Front cover of a small indoor camera. Origin: lens axis on the metal frame's front face; x right seen from the front, y up, z forward.

- Frame: 40 × 40 mm, corners R7, M2 threads 5.5 mm deep on a 26 mm square. In its top is a gap 23.5 mm wide and 8 mm long, its sides leaning in by 24°, to be filled flush with the frame's fins, which are 2 mm high and 1 mm thick and stand here at x ±2, ±6 and ±10. The frame's two at x ±10 start only 6.2 mm behind its front face; the filling carries these as 2.4 mm stubs from the front.
- A loose sensor board, 32 mm square and 1.2 mm thick, lies on the frame and must be held. A notch in its left edge, 5.5 mm deep and 16 mm wide, leaves room for the speaker.
- On the board: lens, top at z 6.2; LEDs 3 mm across, tops at z 7.1, at (-7, ±7.5) and (6, ±7.5); microphone, top at z 2.7, at (12.2, 7.4).
- Indicators shine through 1.5 × 5 mm light pipes at x -7.4, y -3, 0 and 3.
- A speaker, 12 × 6 × 2.5 mm, sounds to the left, centred at z 3.4.
- A clear window, 37.4 mm square and 1 mm thick, closes the front. It has a 4.6 mm hole over each screw and a 1.2 mm hole over the microphone.
- Depth: up to 10 mm. Yearly need: 500.

Seats, ducts, posts and a finned tongue on one thin cover suit powder-printed PA12. The window's seat faces upward in the build, so that it comes out flat.

The LEDs end at z 7.1, so the window starts at 7.5 and the cover is 8.5 mm deep. Behind the window a 1 mm plate hides the board. It opens only for the lens (6 mm), LEDs (5 mm), pipes, microphone and screws. The lens stays 0.3 mm behind this plate. A duct leads sound to the microphone, and a thicker bar holds the pipes.

Four posts around the M2 screws press the sensor board onto the frame. The rim stops 0.2 mm short of the frame, so that the posts bear first. The screws' seats lie 3 mm deep; a 10 mm screw then enters the frame 4.5 mm.

Eight 1.2 mm holes in the left wall form the speaker's grille. The tongue fills the frame's gap with 0.3 mm of play and continues its fins, the outer two as 2.4 mm stubs.

The part in CadQuery (millimetres):

```python
"""Bezel. z = 0 is the frame's front face; the rim starts 0.2 in front of it, and the tongue reaches behind it. The plate behind the window masks all but lens, lights, microphone and screws."""

from math import cos, radians, tan
import cadquery as cq

PLAY = 0.3
RIM_GAP = 0.2  # the bezel's rim stops short of the frame, so that its posts clamp the sensor board
GLUE_GAP = 0.2
M2_CLEAR = 2.4
CAP_SEAT_D = 4.6  # counterbore for an ISO 4762 M2 head
CUBE, CUBE_R, SCREW_PITCH = 40, 7, 26
BEZEL_L = 8.5
CORNERS = [(x * SCREW_PITCH / 2, y * SCREW_PITCH / 2) for x in (-1, 1) for y in (-1, 1)]
POST_D, POST_HEAD_D, POST_FLOOR = 4.4, 6.6, 1.4
FIN_H, FIN_T, FIN_PITCH, FIN_ROOT_R = 2, 1, 4, 0.9
RADIO_GAP_W = 23.5
RADIO_GAP_L = 8
RADIO_GAP_LEAN = 24
RADIO_GAP_R = 3
FIN_STUB_L = 2.4  # length of the tongue's two outermost fins, which are only stubs
WINDOW = 37.4
WINDOW_T = 1
MASK_T = 1
BEZEL_WALL = 1.8
FRONT_SEAT = 3  # depth of the screws' seats
LENS_APERTURE = 6
LED_APERTURE = 5
MIC_PORT = 1.2
PIPE_D = 1.5
LEDS = [(x, y) for x in (-7, 6) for y in (-7.5, 7.5)]
INDICATORS = [(-7.4, y) for y in (-3, 0, 3)]
MIC = (12.2, 7.4)
MIC_H = 1.5
GRILLE_D, GRILLE_PITCH, GRILLE_Z = 1.2, 2.1, 3.4
BOARD = 32
SENSOR_T = 1.2


def block(x0, x1, y0, y1, z0, z1):
    """A box between two corners."""
    return cq.Workplane(origin=(x0, y0, z0)).box(x1 - x0, y1 - y0, z1 - z0, centered=False)


def rod(points, d, z0, z1):
    """A cylinder along z at each point."""
    return cq.Workplane(origin=(0, 0, z0)).pushPoints(points).circle(d / 2).extrude(z1 - z0)


def square(size, z0, z1):
    """A square block whose corners are concentric with the cube's."""
    return (
        cq.Workplane(origin=(0, 0, z0))
        .rect(size, size)
        .extrude(z1 - z0)
        .edges("|Z")
        .fillet(CUBE_R - (CUBE - size) / 2)
    )


def fins():
    """The finned top of the extruded section, as far as the tongue needs it."""
    root, low, side = CUBE / 2 - FIN_H, CUBE / 2 - 2 * FIN_H, 3 * FIN_PITCH
    outline = cq.Workplane(origin=(0, 0, -RADIO_GAP_L)).moveTo(-side, low).lineTo(-side, root)
    for i in range(6):
        x = (i - 2.5) * FIN_PITCH
        outline = (
            outline.lineTo(x - FIN_T / 2 - FIN_ROOT_R, root)
            .tangentArcPoint((FIN_ROOT_R, FIN_ROOT_R))
            .lineTo(x - FIN_T / 2, CUBE / 2 - FIN_T / 2)
            .tangentArcPoint((FIN_T, 0))
            .lineTo(x + FIN_T / 2, root + FIN_ROOT_R)
            .tangentArcPoint((FIN_ROOT_R, -FIN_ROOT_R))
        )
    return outline.lineTo(side, root).lineTo(side, low).close().extrude(RADIO_GAP_L + RIM_GAP)


def radio_gap(inset, y0, y1, front):
    """The gap in the frame's top that the bezel's tongue fills, carried on straight to the rim; front is the frame's front face."""
    lean = tan(radians(RADIO_GAP_LEAN))
    mouth, depth = RADIO_GAP_W / 2 - inset / cos(radians(RADIO_GAP_LEAN)), RADIO_GAP_L - inset
    return (
        cq.Workplane("XZ", origin=(0, y0, 0))
        .polyline([
            (-mouth, front + RIM_GAP),
            (-mouth, front),
            (depth * lean - mouth, front - depth),
            (mouth - depth * lean, front - depth),
            (mouth, front),
            (mouth, front + RIM_GAP),
        ])
        .close()
        .extrude(y0 - y1)
        .faces("<Z")
        .edges("|Y")
        .fillet(RADIO_GAP_R - inset)
    )


half, seat = CUBE / 2, BEZEL_L - FRONT_SEAT
mask = BEZEL_L - WINDOW_T - MASK_T
tongue_y = BOARD / 2 + PLAY

tongue = fins().intersect(radio_gap(PLAY, tongue_y, half + 1, 0))
for x in (-FIN_PITCH * 2.5, FIN_PITCH * 2.5):
    tongue = tongue.cut(
        block(x - FIN_PITCH / 2, x + FIN_PITCH / 2, half - FIN_H, half + 1, -RADIO_GAP_L - 1, -FIN_STUB_L)
    )

bezel = (
    square(CUBE, RIM_GAP, BEZEL_L)
    .faces(">Z")
    .edges()
    .chamfer(0.2)
    .cut(square(WINDOW + 2 * PLAY, BEZEL_L - WINDOW_T, BEZEL_L))
    .cut(square(CUBE - 2 * BEZEL_WALL, 0, mask))
    .union(block(-RADIO_GAP_W / 2, RADIO_GAP_W / 2, tongue_y, half - 1, RIM_GAP, 2))
    .union(tongue)
)

# posts that clamp the sensor board to the frame
bezel = (
    bezel.union(rod(CORNERS, POST_HEAD_D, seat - POST_FLOOR, mask))
    .union(rod(CORNERS, POST_D, SENSOR_T, mask))
    .cut(rod(CORNERS, CAP_SEAT_D, seat, BEZEL_L))
    .cut(rod(CORNERS, M2_CLEAR, 0, seat))
)

# a bar that holds the light pipes, and the microphone's duct
bar = cq.Workplane(origin=(0, 0, mask)).pushPoints([INDICATORS[1]]).slot2D(9.4, 3.4, 90).extrude(-1.5)
bezel = (
    bezel.union(bar)
    .union(rod([MIC], 3.2, SENSOR_T + MIC_H + PLAY, mask))
    .cut(rod([MIC], MIC_PORT, 0, BEZEL_L))
    .cut(rod(INDICATORS, PIPE_D + GLUE_GAP, 0, BEZEL_L))
    .cut(rod(LEDS, LED_APERTURE, 0, BEZEL_L))
    .cut(rod([(0, 0)], LENS_APERTURE, 0, BEZEL_L))
)

# speaker grille, in the left wall
grille = (
    cq.Workplane("YZ", origin=(-half, 0, GRILLE_Z))
    .rarray(GRILLE_PITCH, GRILLE_PITCH, 4, 2)
    .circle(GRILLE_D / 2)
    .extrude(BEZEL_WALL)
)

result = bezel.cut(grille)
```
